- Swinging half of a clamp that holds a small cradle to a stand's tube, 19 to 25 mm thick.
- Datum: its hinge pin, 4.9 mm thick, between ears about 31 mm apart.
- The fixed half is a V of 120 degrees, its bottom 19.3 mm across from the pin and 30.5 mm up.
- A wall between the ears, its edge 3.8 mm across from the pin and 8.7 mm up, stops the jaw when it shuts.
- An M5 swing bolt pivots 44.5 mm across and 26 mm up. It must drop into the jaw from the side. A knob on it pushes the jaw with a ball nose of 7 mm radius, at up to 1,000 N.
- The jaw's angle changes by about 21 degrees over the range of tubes, and the knob must still sit square.
- It opens fully, so that the clamp goes on from the side.
- 20,000 a year, for indoor use.

The jaw is a beam: hinge at one end, bolt at the other, tube between. I mould it in PA6-GF30, about 30 mm wide to fill the ears.

The V opposite already centres the tube, so the seat here is flat. A 19 mm tube lifts the jaw 3 degrees from its stop and a 25 mm tube 24 degrees.

The bolt drops into an open fork, 5.6 mm wide. The fork's floor falls away so that the bolt can lean 20 degrees, and a dish of 7.02 mm radius lets the ball nose turn with it.

The fork is the weak place, because the slot cuts the beam where the knob pushes. Two ribs, 3.4 mm thick and 9.2 mm either side of the middle, run from the hinge past the knob to the fork's tips. I estimate 55 MPa there at 1,000 N; a test must confirm it. Pockets beside the ribs leave 2.5 mm behind the seat and keep the moulding from sinking. The hinge hole is 5.15 mm, free on its pin.

The model, in CadQuery:

```python
"""Clamp jaw. Shut on its stop it leaves room for 18; a tube of 19 lifts it 3 degrees and one of 25 by 24.
X runs along the hinge pin, which lies at Y -17, Z -48; Y runs across and Z up. The jaw is drawn 9 degrees off its stop."""

from math import cos, radians, sin
import cadquery as cq

lug_r = 6
swing_pin = (27.5, -22)
jaw_pin = (-17, -48)
jaw_w = 30.4
vee_y = 2.3
jaw_stop = -40
jaw_hole = 5.15
bolt_slope = 25
fork_from = 21.5
fork_to = 27
jaw_deep, knee_r, jaw_rib_x, jaw_rib_t = 12, 2, 9.2, 3.4  # two ribs run from the hinge, past the knob's hub, to the fork's tips
pocket_w, pocket_from, pocket_ls, pocket_z = 6, -12.5, (17, 21), (-56, jaw_stop - 2.5)  # between and outside these ribs
ball_r = 7
ball_at = 31.8


def on_bolt(along, across):
    """(Y, Z) of a point at a distance along the swing bolt and across it toward the stand's tube."""
    s, c = sin(radians(bolt_slope)), cos(radians(bolt_slope))
    return swing_pin[0] - along * s - across * c, swing_pin[1] - along * c + across * s


def fork_floor(along):
    """The fork's floor falls away, so that the bolt can lean 20 degrees in it."""
    return on_bolt(along, 3 + 0.38 * (ball_at - along))


front = [on_bolt(fork_from, -8.5), on_bolt(fork_from, 7.5), (7.5, jaw_stop), (-13.5, jaw_stop), (jaw_pin[0] - 3.6, jaw_pin[1] + 4.7)]
back = [(jaw_pin[0] + 1, jaw_pin[1] - 5.9), (vee_y, jaw_stop - jaw_deep), on_bolt(fork_to, 7), on_bolt(fork_to, -8.5)]
pocket_h = pocket_z[1] - pocket_z[0]

# The ribs narrow downward
web = cq.Workplane("YZ").polyline(back[1:]).close().extrude(jaw_w / 2, both=True)
ribs = (
    cq.Workplane("YX", origin=(0, 0, pocket_z[1]))
    .pushPoints([(0, -jaw_rib_x), (0, jaw_rib_x)])
    .rect(80, jaw_rib_t + 0.4)
    .extrude(pocket_h, taper=1)
    .intersect(web)
)

# Jaw with its hinge lug, its sides drafted
lug = cq.Workplane("YZ").center(*jaw_pin).circle(lug_r).extrude(jaw_w / 2, both=True)
pin_hole = cq.Workplane("YZ").center(*jaw_pin).circle(jaw_hole / 2).extrude(jaw_w, both=True)
sides = cq.Workplane("YX", origin=(0, 0, -30)).rect(80, jaw_w).extrude(30, taper=0.5)
jaw = (
    cq.Workplane("YZ")
    .polyline(front + back)
    .close()
    .extrude(jaw_w / 2, both=True)
    .edges(cq.selectors.NearestToPointSelector((0, *back[2])))
    .fillet(knee_r)
    .union(lug)
    .cut(pin_hole)
    .intersect(sides)
    .union(ribs)
)

# Pockets, open at the bottom
for side, length in zip((-1, 1), pocket_ls):
    x = jaw_rib_x + side * (jaw_rib_t + pocket_w) / 2
    outline = cq.Sketch().rect(pocket_w, length).vertices().fillet(2)
    pocket = cq.Workplane("XY").placeSketch(outline).extrude(pocket_h, taper=1)
    for s in (-1, 1):
        jaw = jaw.cut(pocket.translate((s * x, pocket_from + length / 2, pocket_z[0])))

# Fork for the swing bolt and seat for the knob's ball
fork = (
    cq.Workplane("YZ")
    .polyline([on_bolt(15, -12), fork_floor(15), fork_floor(30), on_bolt(30, -12)])
    .close()
    .extrude(2.8, both=True)
)
ball = cq.Workplane("XY", origin=(0, *on_bolt(ball_at, 0))).sphere(ball_r + 0.02)

result = jaw.cut(fork).cut(ball)
```
